This part is the backbone of a wall printer's 7.7 kg carriage, driven up a mast at 600 mm/s; 300 a year. From its middle (y across, z up, mm), the mast side takes two wheel bars, M5 at y ±143.3, z ±24; a belt clamp, M4 at y -17 and 7, z ±25; and a motor at y 56, z 4, with 22 pilot, M3 on a 31 square and its lead at z 44. The other side takes a 12 wide guide along z -35, with eight M3 screws 25 apart centred on y 42, whose rack must mesh with the motor's pinion; sensors, M3 at y -78, -62, 13, 29, z -9; a stop, M5 at y -60.6, z -24; a 13 W heat bridge, M4 at y -29 and 21, z 36; a board, M3 at y 90, -16, -122, z 10 and y 62, -48, -122, z 34; and a cover, 310 by 118 inside, M3 at y ±110 above and below.

Almost everything bolts flat to this piece, so it is a laser-cut plate with the holes finished in a jig. It fills the cover, 310 by 118 mm. In 6 mm 6061 it weighs about 0.6 kg; steel would add over 1 kg to a lifted axis and would spread the heat bridge's 13 W less well.

The 6 mm thickness also lets the cover's M3 screws thread into the top and bottom edges, with 1.5 mm of metal on each side.

The gear mesh depends on the distance from motor to guide. The 22.02 mm motor seat is therefore reamed in the same jig as two dowel holes, 150 mm apart, just below the guide. The guide is pushed against those dowels before its screws are tightened, so its screw holes need only ordinary accuracy. Wheel bars, motor and heat bridge get clearance holes; the rest screws into threads in the plate.

The model, in FreeCAD:

```python
"""Carriage plate."""

import math
import FreeCAD as App
import Part
from FreeCAD import Vector

X, Y, Z = Vector(1, 0, 0), Vector(0, 1, 0), Vector(0, 0, 1)
SIDES = (-1, 1)
PITCH = {3: 0.5, 4: 0.7, 5: 0.8, 6: 1, 8: 1.25}  # ISO metric coarse
TAP_DRILL = {3: 2.5, 4: 3.3, 5: 4.2, 6: 5, 8: 6.8}
CLEAR = {3: 3.4, 4: 4.5, 5: 5.5, 6: 6.6, 8: 8.5}
CAP_HEAD = {3: (5.5, 3, 2.5), 4: (7, 4, 3), 5: (8.5, 5, 4), 6: (10, 6, 5), 8: (13, 8, 6)}  # ISO 4762
DOWEL_D = 3
DOWEL_TIGHT = 2.98
PROFILE, SLOT = 40, 8.2
MOUTH_BEVEL = 1.7
WHEEL_D = 34
NOSE_R = 5
NOSE_CENTRE, NOSE_HALF = WHEEL_D / 2 - NOSE_R, NOSE_R * math.cos(math.radians(45))
WHEEL_APEX = NOSE_CENTRE + 2 * NOSE_HALF  # where its two 45 degree flanks would meet
WHEEL_RIDE = WHEEL_APEX - SLOT / 2 - MOUTH_BEVEL  # its axis from the slotted face
CLAMP_SCREWS = 24
CLAMP_PITCH = 50
SCAN_Y = 105
NEMA17 = 42, 31, 22, 5, 24, 40
MAST_Y, POST_PITCH = 110, 220
MAST_W = POST_PITCH + PROFILE
LIMIT_SCREWS = 16
CARRIAGE_L = 310
CARRIAGE_H = 118
CARRIAGE_T = 6
WHEEL_Y = MAST_W / 2 + WHEEL_RIDE
WHEEL_BAR_SCREWS = 48
GUIDE_L = 200
GUIDE_W = 12
GUIDE_PITCH = 25
GUIDE_Y = 42
GUIDE_Z = -35
RUNNER_L = 45.4
RUNNER_Y = (42, 92)
GAP_STROKE = 100
GAP_OUT = WHEEL_Y - RUNNER_Y[1] - (RUNNER_L + CAP_HEAD[5][0]) / 2
GAP_STOP_Y = RUNNER_Y[0] + GAP_OUT - GAP_STROKE - (RUNNER_L + CAP_HEAD[5][0]) / 2
GAP_LIMIT_Y, GAP_LIMIT_Z = (-70, 21), -9  # the rack's end covers the middle of the one 5.7, and leaves that of the other 3.3, before the stops
SLIDE_H = 40
MODULE = 1
PINION_TEETH = 20
RACK_H = 10
PINION_R = MODULE * PINION_TEETH / 2
PINION_Y, PINION_Z = 56, GUIDE_Z + SLIDE_H / 2 + RACK_H - MODULE + PINION_R
COVER_SCREWS, MOTOR_LEAD_Z, MOTOR_LEAD_D, MOTOR_SEAT, GUIDE_DOWELS = 220, 44, 14, 22.02, 150
PRINT_BOARD_AT = Vector(-CARRIAGE_T, -16, 18)
PRINT_HOLES = [(x, -8) for x in (-106, 0, 106)] + [(x, 16) for x in (-78, 32, 106)]
BRIDGE_AT = Vector(-CARRIAGE_T, -4, 36)
BRIDGE_SCREWS = 50


def grid(a, b):
    """The four corners of a hole pattern."""
    return [(i * a / 2, j * b / 2) for i in SIDES for j in SIDES]


def pair(middle, way, apart):
    return [Vector(middle) + way * (s * apart / 2) for s in SIDES]


INSIDE = -CARRIAGE_T  # the carriage plate's inner face
WHEEL_BAR_SPOTS = [(INSIDE, y, z) for y, z in grid(2 * WHEEL_Y, WHEEL_BAR_SCREWS)]
GUIDE_SPOTS = [(INSIDE, GUIDE_Y - GUIDE_L / 2 + (k + 0.5) * GUIDE_PITCH, GUIDE_Z) for k in range(GUIDE_L // GUIDE_PITCH)]
GUIDE_DOWEL_SPOTS = pair((0, GUIDE_Y, GUIDE_Z - (GUIDE_W + DOWEL_D) / 2), Y, GUIDE_DOWELS)
GAP_MOTOR_SPOTS = [(INSIDE, PINION_Y + y, PINION_Z + z) for y, z in grid(NEMA17[1], NEMA17[1])]
GAP_LIMIT_SPOTS = [p for y in GAP_LIMIT_Y for p in pair((INSIDE, y, GAP_LIMIT_Z), Y, LIMIT_SCREWS)]
GAP_STOP_SPOT = (INSIDE, GAP_STOP_Y, -WHEEL_BAR_SCREWS / 2)
CLAMP_SPOTS = [(0, SCAN_Y - MAST_Y + y, z) for y, z in grid(CLAMP_SCREWS, CLAMP_PITCH)]
COVER_SPOTS = {s: pair((INSIDE / 2, 0, s * CARRIAGE_H / 2), Y, COVER_SCREWS) for s in SIDES}
PRINT_BOARD_SPOTS = [PRINT_BOARD_AT + Vector(0, -x, y) for x, y in PRINT_HOLES]
BRIDGE_SPOTS = pair(BRIDGE_AT, Y, BRIDGE_SCREWS)


def holes(part, points, way, d, depth):
    return part.cut([Part.makeCylinder(d / 2, depth, Vector(p), way) for p in points])


def blind_threads(part, points, way, d, depth):
    part = holes(part, points, way, d, depth)
    return holes(part, points, way, TAP_DRILL[d], depth + 3 * PITCH[d])


plate = Part.makeBox(CARRIAGE_T, CARRIAGE_L, CARRIAGE_H, Vector(INSIDE, -CARRIAGE_L / 2, -CARRIAGE_H / 2))
plate = plate.makeFillet(2, [e for e in plate.Edges if e.BoundBox.XLength > CARRIAGE_T / 2])
plate = holes(plate, WHEEL_BAR_SPOTS, X, CLEAR[5], CARRIAGE_T)
plate = holes(plate, [(INSIDE, PINION_Y, PINION_Z)], X, MOTOR_SEAT, CARRIAGE_T)  # reamed in one jig with the two dowel holes under the rail: together they fix the mesh
plate = holes(plate, GUIDE_DOWEL_SPOTS, X * -1, DOWEL_TIGHT, CARRIAGE_T)
plate = holes(plate, [(INSIDE, PINION_Y, MOTOR_LEAD_Z)], X, MOTOR_LEAD_D, CARRIAGE_T)
plate = holes(plate, GAP_MOTOR_SPOTS, X, CLEAR[3], CARRIAGE_T)
plate = holes(plate, GUIDE_SPOTS + GAP_LIMIT_SPOTS + PRINT_BOARD_SPOTS, X, 3, CARRIAGE_T)
plate = holes(plate, [GAP_STOP_SPOT], X, 5, CARRIAGE_T)
plate = holes(plate, CLAMP_SPOTS, X * -1, 4, CARRIAGE_T)
plate = holes(plate, BRIDGE_SPOTS, X, CLEAR[4], CARRIAGE_T)
for s in SIDES:
    plate = blind_threads(plate, COVER_SPOTS[s], Z * -s, 3, 8)

result = plate
Part.show(result)
```
